- One of seven ribs, 45° apart, that form a hose trough round a robot's base.
- Datum: the swivel axis and the pedestal's top; positions are (radius, height) in mm.
- Each rib joins three rolled steel tubes, 20 mm across, centred at (505, 160), (470, 58) and (360, 158). All are welded on.
- Some ribs stand on a welded foot, whose flat top lies at height 40, out to radius 440.
- A suction hose 70 mm across lies in the trough and slides along it as the robot turns, at up to 180°/s. At each rib it must stay clear of the tubes.
- Hose weight and drag are the only regular loads; people may lean on the rim.
- Dusty indoor floor.
- 2,100 a year.

The hose slides across these ribs, so each one is a smooth U of flat strip with all three tubes outside it. Tubes on the inside would rub the hose and narrow the trough. The hose would also chafe on square long edges, which it crosses at up to 1.3 m/s, so both long edges of the U's inside face have a radius of 2 mm, from end to end.

Strip of S235, 40 by 6 mm, welds readily to the tubes and needs only a laser, a rounding cutter for the two edges while the blank is flat, and a brake. At 2,100 a year a press tool isn't needed for two bends. The legs are longer than the floor, so the outer bend comes last and takes a gooseneck punch: the end of the inner leg swings about 12 mm past the punch's centre line, 140 mm up.

- The inner leg stands upright against the inner tube.
- The outer leg leans out by 35 mm in 102, the line on which the two outer tubes lie, so both touch it along one straight face.
- The floor's underside lies at height 40, flat on the foot.
- Between the legs there are about 73 mm at the floor and more above it, so the 70 mm hose settles without jamming.
- Both legs end 8 mm above the upper tubes' centres, which leaves room to weld.

The bends have an inside radius of 9 mm, 1.5 times the thickness.

The model, in build123d:

```python
"""Trough strap."""

import math
from types import SimpleNamespace as Sizes
from build123d import *

CLEAR = {3: 3.4, 4: 4.5, 5: 5.5, 6: 6.6, 8: 9, 10: 11, 12: 13.5, 14: 15.5, 20: 22}
ARM_PADS = (345, 625)
RAIL_D = 20
STRAP_W = 40
STRAP_T = 6
STRAP_EDGE = 2  # radius of the inside's long edges, which the hose slides across
FOOT_T = 8
OUTER_RAIL, BOTTOM_RAIL, INNER_RAIL = (505, 160), (470, 58), (360, 158)  # radius, height over the pedestal
STRAP_Z = 40
GUIDE_R = 470
HOOP_H = 118
Y = Vector(0, 1, 0)


def outline(points):
    """A polygon; a third number rounds that corner."""
    with BuildSketch() as sketch:
        with BuildLine():
            Polyline(*[p[:2] for p in points], close=True)
        make_face()
        for x, y, radius in (p for p in points if len(p) == 3):
            fillet(sketch.vertices().sort_by_distance((x, y, 0))[0], radius)
    return sketch.sketch


def revolved(points, plane=Plane.XY):
    """A half section of (radius, z) turned about the plane's normal."""
    with BuildPart() as part:
        with BuildSketch(Plane(plane.origin, plane.x_dir, -plane.y_dir)):
            add(outline(points))
        revolve(axis=Axis(plane.origin, plane.z_dir))
    return part.part


def rod(d, z0, z1, plane=Plane.XY):
    return revolved([(0, z0), (d / 2, z0), (d / 2, z1), (0, z1)], plane)


LOOP_X, LOOP_SCREWS = -57, [(-72, -170), (-42, -180)]


def strip(line, width, thick, holes=()):
    return Sizes(line=line, width=width, thick=thick, radius=1.5 * thick, holes=holes)


STRAP_OFF = (RAIL_D + STRAP_T) / 2
STRAP_SLOPE = (OUTER_RAIL[0] - BOTTOM_RAIL[0]) / (OUTER_RAIL[1] - BOTTOM_RAIL[1])
STRAP_LEG = [(OUTER_RAIL[0] + (z - OUTER_RAIL[1]) * STRAP_SLOPE - STRAP_OFF * math.hypot(1, STRAP_SLOPE), z) for z in (OUTER_RAIL[1] + 8, STRAP_Z + STRAP_T / 2)]
LOOP_START, LOOP_Y, LOOP_CLIP = 156, 270, 34
STRIPS = {
    "Trough strap": strip([*STRAP_LEG, (INNER_RAIL[0] + STRAP_OFF, STRAP_LEG[1][1]), (INNER_RAIL[0] + STRAP_OFF, INNER_RAIL[1] + 8)], STRAP_W, STRAP_T),
    "Trough foot": strip([(232, FOOT_T / 2), (290, FOOT_T / 2), (350, STRAP_Z - FOOT_T / 2), (440, STRAP_Z - FOOT_T / 2)], 54, FOOT_T, [(0, 15, y, CLEAR[8]) for y in (-13, 13)]),
    "Guide hoop": strip([(GUIDE_R - STRAP_OFF, 2), (GUIDE_R - STRAP_OFF, HOOP_H), (GUIDE_R - 100, HOOP_H)], STRAP_W, STRAP_T),
    "Harness duct": strip([(-56, 1), (-32, 1), (-24, 35), (24, 35), (32, 1), (56, 1)], ARM_PADS[1] - ARM_PADS[0], 2,
                          [(leg, along, y, CLEAR[5]) for leg, along in ((0, 9), (4, 15)) for y in (-130, 130)]),
    "Loop bracket": strip([(LOOP_START, 2), (LOOP_Y, 2), (LOOP_Y, 52)], 56, 4, [(0, -y - LOOP_START, x - LOOP_X, CLEAR[8]) for x, y in LOOP_SCREWS] + [(1, LOOP_CLIP, 0, CLEAR[6])]),
}
piece = STRIPS["Trough strap"]

line = [Vector(x, 0, z) for x, z in piece.line]
with BuildPart() as part:
    with BuildLine() as path:
        FilletPolyline(*line, radius=piece.radius + piece.thick / 2)
    with BuildSketch(Plane(line[0], Y, line[1] - line[0])) as section:
        Rectangle(piece.width, piece.thick)
        fillet(section.vertices().group_by(Axis.Y)[0], STRAP_EDGE)  # the U's inside lies at the sketch's -y
    sweep(path=path.line)
    for leg, along, y, d in piece.holes:
        way = (line[leg + 1] - line[leg]).normalized()
        add(rod(d, -piece.thick, piece.thick, Plane(line[leg] + way * along + Y * y, Y, way.cross(Y))), mode=Mode.SUBTRACT)

result = part.part
```
